This upright fore-and-aft plate is one of two flanks of a 70 g paper quadcopter; the craft stands on them. y runs rearward from the rotors' middle, heights from the floor.

Its neighbours are 1 mm plates that grip in their own slots:
- From below, stopping 22 mm up: y −35.65, −24.3, 16.3, 35.65, 45.
- From above, stopping 24 mm up: y −45.
- Head plate, 25 mm up, from the front to y −56.
- From behind: tie, 35 mm up, to y 9; abdomen, 48 mm up, to y −34.5; wing, 55.8 mm up at y −34.5, rising 10° rearward.
- Deck and battery floor, 12.5 and 3.5 mm up, in halves from y −23.8 and 15.8, stopping at −13.8 and 5.8.

Two motor-wire pairs, 1.6 mm wide with plugs fitted, enter just above the deck. A propeller sweeps over y 26 to 54, 37 mm up. Make 6,000 a year.

One plate of 1 mm card, laser-cut, takes all these crossings, because a flat outline can hold any number of slots at no extra tooling. The neighbours grip, so every slot here is a plain 1.0 mm wide and opens toward the side its plate comes from.

Beside the battery the wall runs down to the floor as a 39.6 mm long cheek. It carries deck and floor and serves as a skid.

The wires already have their plugs on, so a closed hole would have to be plug-sized. Instead two slits, 1.8 mm wide and reaching 19.5 mm above the floor, open into the deck's slots. The wires are laid in sideways, one at a time, and the deck then shuts them in.

A post at the front rises to about 62 mm for wing and abdomen. Behind y = 17 the wall drops to 34 mm and passes 3 mm under the propeller. A rounded rib in front gives the head its shape. Windows in rib and tail save weight.

CAD program (CadQuery, mm):

```python
"""Outer wall."""

import math
import cadquery as cq

T = 1.0  # board, green on both faces, so a left piece is the right one turned over
SLOT = T  # guides the board without drag
LEAD_IN = 0.4  # chamfer at each slot's mouth
MOTOR_D = 8.5
POCKET_GRIP = 0.15  # on the can, between the two cross strips
POCKET_Y = MOTOR_D - POCKET_GRIP + T
CROSS_Y = 45
INNER_Y = CROSS_Y - POCKET_Y
FRAME_LOW = 13
LAP = 22  # height at which crossing slots stop on each other
FRONT_LAP = 24
BAY_Y, BAY_HALF = -4, 19.8  # middle and half length of the battery bay
BAY_FRONT, BAY_REAR = BAY_Y - BAY_HALF, BAY_Y + BAY_HALF
FRONT_BULKHEAD_Y = BAY_FRONT - T / 2
REAR_BULKHEAD_Y = BAY_REAR + T / 2
DECK_Z, BAY_FLOOR_Z = FRAME_LOW - T / 2, 3.5
BAY_SLOT = 9.8
TOP_TIE_Z, TOP_TIE_LAP = 35, 9
WIRE_SLIT_W, WIRE_SLIT_TOP = 1.8, 19.5
WIRE_SLIT_Y = BAY_SLOT + WIRE_SLIT_W / 2  # each side of the bay's middle
BODY_TOP, BODY_REAR = 41.5, 17
TAIL_TOP, TAIL_END = 34, 65
POST_FRONT, POST_REAR, POST_TOP, POST_LAP = -44.3, -25, 58.7, -34.5
PORT_D, PORT = 9, (-33.6, 36.7)
HEAD_Z = 25
OUTER_RIB_LAP = -56
ABDOMEN_Z = 48
WING_RISE = 10
WING_Z = 55.8


def outline(*path):
    """A plate of one board's thickness, about its middle plane. (x, y) is a corner, (x, y, r) a rounded corner, and a list holds the points of a curve between two corners."""
    corners = [(k, p) for k, p in enumerate(path) if isinstance(p, tuple)]
    line = cq.Workplane("XY", origin=(0, 0, -T / 2)).moveTo(*corners[0][1][:2])
    for k, b in zip([k for k, _ in corners], [p for _, p in corners[1:] + corners[:1]]):
        between = path[(k + 1) % len(path)]
        if isinstance(between, tuple):
            line = line.lineTo(*b[:2])
        elif len(between) == 1:
            line = line.threePointArc(between[0], b[:2])
        else:
            line = line.spline([*between, b[:2]], includeCurrent=True)
    face = cq.Face.makeFromWires(line.wire().val())
    for _, p in corners:
        if len(p) == 3:
            corner = min(face.Vertices(), key=lambda v: math.hypot(v.X - p[0], v.Y - p[1]))
            face = face.fillet2D(p[2], [corner])
    return cq.Workplane(obj=face).extrude(T)


def slot(x, y, toward, length):
    """A slot that stops at x, y and opens in the direction toward (degrees), with a lead-in at its mouth."""
    side = [(0, SLOT / 2), (length - LEAD_IN, SLOT / 2), (length, SLOT / 2 + LEAD_IN), (length + 1, SLOT / 2 + LEAD_IN)]
    return outline(*[(u, -v) for u, v in side], *side[::-1]).rotate((0, 0, 0), (0, 0, 1), toward).translate((x, y, 0))


def wall(rib, windows, rib_lap, inner_rear_lap):
    """The wall without its cheek, in y and z: body, wing post and tail, with a rib of the head in front. The plates that cross it do the gripping."""
    rise = math.tan(math.radians(WING_RISE))
    neck = rib[0][1]
    plate = outline((CROSS_Y + 2, FRAME_LOW), [(59, 21)], (TAIL_END, TAIL_TOP, 1), (BODY_REAR, TAIL_TOP), (BODY_REAR, BODY_TOP, 1), (POST_REAR, BODY_TOP),
                    (POST_REAR, POST_TOP + (POST_REAR - POST_FRONT) * rise, 1), (POST_FRONT, POST_TOP, 1.5), (POST_FRONT, neck - 1), *rib)
    for window in windows:
        plate = plate.cut(outline(*window))
    plate = plate.cut(outline((48.5, 16.8, 0.8), [(57, 23)], (61.8, 31.5, 0.8), (48.5, 31.5, 1)))  # tail window
    plate = plate.cut(cq.Workplane("XY").cylinder(T, PORT_D / 2).translate((*PORT, 0)))
    front_strip = cq.Workplane("XY").box(SLOT, neck - FRONT_LAP + 1, T, centered=(True, False, True))
    plate = plate.cut(front_strip.translate((-CROSS_Y, FRONT_LAP, 0)))
    for y in (-INNER_Y, FRONT_BULKHEAD_Y, REAR_BULKHEAD_Y, CROSS_Y):
        plate = plate.cut(slot(y, LAP, -90, LAP - FRAME_LOW))
    return (
        plate.cut(slot(INNER_Y, inner_rear_lap, -90, inner_rear_lap - FRAME_LOW))
        .cut(slot(rib_lap, HEAD_Z, 180, rib_lap - rib[-3][0]))  # head plate
        .cut(slot(TOP_TIE_LAP, TOP_TIE_Z, 0, BODY_REAR - TOP_TIE_LAP))
        .cut(slot(POST_LAP, ABDOMEN_Z, 0, POST_REAR - POST_LAP))
        .cut(slot(POST_LAP, WING_Z, WING_RISE, (POST_REAR - POST_LAP) / math.cos(math.radians(WING_RISE))))
    )


rib = [(-CROSS_Y, 33), [(-50, 37), (-56, 38.5), (-63, 35.8), (-67.2, 30.5)], (-68.4, HEAD_Z), [(-65, 16.6)], (-55, FRAME_LOW)]
windows = [[(-63, 29.2, 0.8), (-51.6, 29.2, 1.5), [(-50.3, 32)], (-52.6, 34.9, 2), [(-58.4, 34)]],
           [(-62.6, 21.4, 0.8), [(-57.5, 17.8)], (-49, 16.8, 1.5), (-49, 21.4, 1.5)]]
cheek = outline((BAY_FRONT, 0, 1.5), (BAY_REAR, 0, 1.5), (BAY_REAR, FRAME_LOW + 1), (BAY_FRONT, FRAME_LOW + 1))  # cheek of the bay, and skid
result = wall(rib, windows, OUTER_RIB_LAP, LAP).union(cheek)
wire_slit = cq.Workplane("XY").box(WIRE_SLIT_W, WIRE_SLIT_TOP - DECK_Z, T, centered=(True, False, True))
for way, toward in ((-1, 180), (1, 0)):
    for z in (BAY_FLOOR_Z, DECK_Z):
        result = result.cut(slot(BAY_Y + way * BAY_SLOT, z, toward, BAY_HALF - BAY_SLOT))
    result = result.cut(wire_slit.translate((BAY_Y + way * WIRE_SLIT_Y, DECK_Z, 0)))  # a motor's wires are laid in through the deck's slot
```
